Microscopists press these caps in dim light to work four switches on a board behind a cover wall, which makes 800 caps a year. Measured from the board's face, a switch's body ends at 3.6 mm and its 3.5 mm round stem at 9.5 mm; the wall lies between 8 and 10.3 mm and has a 12 mm hole on the stem's axis, with the nearest hole 15.5 mm away. The stem moves 0.3 mm at 2.5 N and returns by itself, and the outside is wiped with 70% ethanol.

The cap must slide freely, stay in the wall and stand up to alcohol. White acetal does all three and turns cleanly from bar.

The cap is 11.5 mm across, which leaves 0.25 mm all round in the hole. It runs from 6 to 11.8 mm above the board, so it stands 1.5 mm proud and still 1.2 mm when pressed, easy to find by touch. The outer edge is rounded to 1 mm.

A flange 13.5 mm wide and 1.5 mm thick sits behind the wall with 0.5 mm of play. It cannot pass the hole, so a loose cap stays in. Flanges of neighbouring caps are at least 2 mm apart. A blind 3.6 mm bore, 3.5 mm deep, slips over the stem with 0.1 mm of play; the flange keeps the cap in. A 3.4 mm bore, 0.1 mm tight, would grip with about 36 MPa over 38 mm², so at a friction of 0.1 to 0.2 pressing the cap home would take some 140 to 280 N, while a small switch bears only a few tens of newtons. The loose cap can slide out 0.5 mm until its flange meets the wall, and 3 mm of the stem is then still in the bore. At full travel the flange is still 2.1 mm above the switch's body.

CAD program (build123d, mm):

```python
"""Button. Z counts outward from the cap's inner end, 6 mm above the board's face; STUD_L (to the wall) and STEM_TOP count from the board's face."""

from build123d import *

SHEET = 2.28
BUTTON_D = 11.5
BUTTON_PROUD = 1.5
BUTTON_EDGE = 1
STUD_L = 8
STEM_TOP = 9.5
BUTTON_FLANGE = (13.5, 1.5)
BUTTON_BORE = (3.6, 3.5)
BUTTON_L = STUD_L + SHEET + BUTTON_PROUD - STEM_TOP + BUTTON_BORE[1]
LOW = (Align.CENTER, Align.CENTER, Align.MIN)
HIGH = (Align.CENTER, Align.CENTER, Align.MAX)
CUT = Mode.SUBTRACT


def holes(plane, points, d, depth, sink=0):
    """Holes into the face that `plane` lies on; sink: the diameter of a 90 degree countersink."""
    with Locations(plane), Locations(*points):
        Cylinder(d / 2, depth, align=HIGH, mode=CUT)
        if sink:
            Cone(0, sink / 2, sink / 2, align=HIGH, mode=CUT)


def level(z):
    return Plane.XY.offset(z)


with BuildPart() as button:
    Cylinder(BUTTON_D / 2, BUTTON_L, align=LOW)
    fillet(button.edges().sort_by(Axis.Z)[-1], BUTTON_EDGE)
    Cylinder(BUTTON_FLANGE[0] / 2, BUTTON_FLANGE[1], align=LOW)  # captive behind the wall
    holes(level(BUTTON_BORE[1]), [(0, 0)], *BUTTON_BORE)  # slips over the switch's 3.5 stem

result = button.part
```
